- One sheet of the wound core of an outer-rotor motor; 56 make a core 28 mm long, so 56,000 are needed a year.
- Thirty magnets turn round it, with their faces at radius 50.5 and a running gap of 0.5.
- Inside is a carrier of 58.08 diameter, pressed in, with a groove 4.2 wide and 1.8 deep that must take the torque, 12 N m at peak.
- 27 coils, each of 13 turns of four 0.6 wires, go on in place over 0.18 slot paper.
- Three sensors, 4 wide, sit in slot openings at radius 48.85: one opposite the groove and one 40° to each side.
- The field alternates at 78 Hz at rated speed; the core runs at about 100 °C.
- The core must be handled as one piece before winding.

At 78 Hz, 0.5 mm electrical steel keeps eddy losses small, and 56,000 sheets a year pay for a progressive die.

The outside is 100, which leaves the 0.5 gap. Teeth are 4.4 wide with parallel sides, so the flux meets the same section all along and the slot widens outward for copper. Behind the slots stays a yoke 4 deep; it carries only half a tooth's flux. Slot mouths are 2.2, enough for the wires to enter. Three are opened to 4.2 for the sensors.

A tab 4 wide and 1.5 high in the 58 bore runs in the carrier's groove and locks the core against turning. Nine half-sheared pegs, 0.25 high, grip the pits of the next sheet, 0.02 oversize, so the core leaves the die as one pack. They stand behind teeth, where the iron is deepest. With pegs on all 56 sheets, each core would also lock to the next one in the die. So the sheet at the peg end of each core has nine 1 mm holes right through in place of pegs and pits, which the die punches at every 56th stroke. The pegs of the sheet behind it grip in these holes and end 0.25 short of the core's face. The program builds both sheets: `result` is the one that each core has 55 of, and `end_sheet` is the one with holes. Slot corners have R0.3, which spares the punch and the paper.

CAD program (CadQuery, mm):

```python
"""Stator lamination. Half-sheared pegs lock each sheet into the pits of the next, so that the core leaves the die as one pack, 28 +-0.25 high. The sheet at the pack's peg end, end_sheet, has holes right through in place of pegs and pits, so that the pack parts from the next."""

import math
import cadquery as cq

EDGE = 0.3
TEETH = 27
SHEET_T = 0.5
STATOR_R = 50
CORE_BORE = 58
TOOTH_W, SLOT_ROOT, SLOT_TOP, SLOT_LIP, SLOT_MOUTH, HALL_MOUTH, SLOT_CORNER = 4.4, 33, 47.6, 48.8, 2.2, 4.2, 0.3
TAB_W, TAB_H = 4, 1.5
INTERLOCKS, INTERLOCK_R, INTERLOCK_D, INTERLOCK_H, INTERLOCK_PRESS = 9, 30.6, 1, 0.25, 0.02
TOOTH_PITCH = 360 / TEETH
LEAD_ANGLE, HALL_SLOTS = 180, (-3, 0, 3)


def both_sides(half):
    """An outline that is symmetric about x, from its half at +y."""
    return [(x, -y) for x, y in half] + half[::-1]


def slot_half(x, inset=0):
    """Half the width of a slot at x along its middle, inside a lining."""
    a = math.radians(TOOTH_PITCH / 2)
    return x * math.tan(a) - (TOOTH_W / 2 + inset) / math.cos(a)


def slot_outline(mouth):
    top = slot_half(SLOT_TOP)
    lip = SLOT_TOP + (SLOT_LIP - SLOT_TOP) * (top - mouth / 2) / (top - SLOT_MOUTH / 2)
    return both_sides([(SLOT_ROOT, slot_half(SLOT_ROOT)), (SLOT_TOP, top), (lip, mouth / 2), (STATOR_R + 1, mouth / 2)])


def slots():
    """The angle and the mouth of each slot; three are widened for the Hall sensors."""
    return [(LEAD_ANGLE + k * TOOTH_PITCH, HALL_MOUTH if k in HALL_SLOTS else SLOT_MOUTH) for k in range(-(TEETH // 2), TEETH // 2 + 1)]


def interlocks(diameter, height, z=0):
    """A cylinder at each interlock, standing on z."""
    return (
        cq.Workplane("XY", origin=(0, 0, z))
        .polarArray(INTERLOCK_R, TOOTH_PITCH, 360, INTERLOCKS)
        .circle(diameter / 2)
        .extrude(height)
    )


blank = (
    cq.Workplane("XY")
    .circle(STATOR_R)
    .circle(CORE_BORE / 2)
    .extrude(SHEET_T)
    .union(cq.Workplane("XY").center(CORE_BORE / 2, 0).rect(2 * TAB_H, TAB_W).extrude(SHEET_T))
)
for angle, mouth in slots():
    slot = cq.Workplane("XY").polyline(slot_outline(mouth)).close().extrude(SHEET_T)
    blank = blank.cut(slot.rotate((0, 0, 0), (0, 0, 1), angle))
blank = (
    blank.edges("|Z")
    .filter(lambda e: SLOT_ROOT < math.hypot(e.Center().x, e.Center().y) < SLOT_TOP + EDGE)
    .fillet(SLOT_CORNER)
)

sheet = blank.cut(interlocks(INTERLOCK_D, INTERLOCK_H)).union(
    interlocks(INTERLOCK_D + INTERLOCK_PRESS, INTERLOCK_H, SHEET_T)
)

end_sheet = blank.cut(interlocks(INTERLOCK_D, SHEET_T))  # one in each pack; it takes its neighbour's pegs and has none of its own

result = sheet  # the other 55
```
